Users of a robot arm run their own tool cable, 10 mm thick, under the forearm. A bought cable clamp has to hang in front of a channel in the elbow casting.

- Fixing: the channel's flat ceiling, with two M5 threads in line, 22 mm apart. Take the rear one as datum. A side wall stands 13 mm from their line.
- Clamp: needs an upright face 68 mm ahead of the datum, looking forward, and one M4 thread 39 mm below the ceiling. The cable lies 11 mm in front of that face.
- The forearm rolls above the clamp and starts 76 mm ahead of the datum; this part itself must stay behind it.
- Pull on the cable: 100 N in any direction.
- Coolant mist and chips. 200 a year.

A strip that runs forward and then drops to the clamp does the whole job. At 200 a year, laser cutting and two bends need no special tool.

It is 5 mm S355, 24 mm wide, which leaves 1 mm to the channel's side wall. A downward pull of 100 N acts 57 mm ahead of the front screw. Across that screw's hole the strip bears 5700 / (18.5 × 5² / 6) = 74 MPa, far below yield.

Two 45° bends lead from the ceiling to the upright face, with a 6 mm inside radius. The M4 thread is cut straight through the 5 mm sheet, so the clamp needs no nut. Powder coating keeps the coolant off.

CAD program (FreeCAD, mm):

```python
"""Clamp bracket. The datum, the rear M5 thread at the ceiling, lies at (-17, -206, 112); -y is forward and +z is up."""

import math
import FreeCAD as App
import Part
from FreeCAD import Vector

X, Y, Z = Vector(1, 0, 0), Vector(0, 1, 0), Vector(0, 0, 1)
SHEET, SHEET_BEND = 5, 6  # steel brackets, and their inside radius
CLEAR = {3: 3.4, 4: 4.5, 5: 5.5, 6: 6.6, 8: 9, 10: 11, 16: 18}


def outline(level, corners):
    """A face across x at level, through corners (y, z) or (y, z, radius)."""
    points = [Vector(level, c[0], c[1]) for c in corners]
    runs, arcs = [], []
    for k, (point, corner) in enumerate(zip(points, corners)):
        if len(corner) < 3:
            runs.append((point, point))
            arcs.append(None)
            continue
        r = corner[2]
        back = (points[k - 1] - point).normalize()
        ahead = (points[(k + 1) % len(points)] - point).normalize()
        half = back.getAngle(ahead) / 2
        start = point + back * (r / math.tan(half))
        end = point + ahead * (r / math.tan(half))
        middle = point + (back + ahead).normalize() * (r / math.sin(half) - r)
        runs.append((start, end))
        arcs.append(Part.Arc(start, middle, end).toShape())

    edges = []
    for k, (start, end) in enumerate(runs):
        if arcs[k]:
            edges.append(arcs[k])
        edges.append(Part.LineSegment(end, runs[(k + 1) % len(runs)][0]).toShape())
    return Part.Face(Part.Wire(edges))


def bent(path, thick, radius):
    """The section of a bent sheet. path: its corners on the face that lies outside every bend; the metal is on the left."""
    ways = [(Vector(*b, 0) - Vector(*a, 0)).normalize() for a, b in zip(path, path[1:])]
    lefts = [Vector(-w.y, w.x, 0) for w in ways]
    shifts = [lefts[0], *[(a + b) * (1 / (1 + a.dot(b))) for a, b in zip(lefts, lefts[1:])], lefts[-1]]
    outer, inner = [], []
    for k, (p, s) in enumerate(zip(path, shifts)):
        q = Vector(*p, 0) + s * thick
        if k in (0, len(path) - 1):
            outer.append(p)
            inner.append((q.x, q.y))
        else:
            outer.append((*p, radius + thick))
            inner.append((q.x, q.y, radius))
    return outer + inner[::-1]


GUIDE_TOP = 112
BRACKET_SCREWS, BRACKET_SIDE = [(-17, -228), (-17, -206)], -17
BRACKET_WIDTH, BRACKET_PATH, TOOL_CLAMP_AT = 24, [(-196, GUIDE_TOP), (-254, GUIDE_TOP), (-274, GUIDE_TOP - 20), (-274, 60)], 73

section = outline(BRACKET_SIDE - BRACKET_WIDTH / 2, bent(BRACKET_PATH, SHEET, SHEET_BEND))
bracket = section.extrude(X * BRACKET_WIDTH)

holes = [Part.makeCylinder(CLEAR[5] / 2, SHEET, Vector(x, y, GUIDE_TOP - SHEET), Z) for x, y in BRACKET_SCREWS]
holes.append(Part.makeCylinder(4 / 2, SHEET, Vector(BRACKET_SIDE, BRACKET_PATH[-1][0], TOOL_CLAMP_AT), Y))
for hole in holes:
    bracket = bracket.cut(hole)

result = bracket
Part.show(result)
```
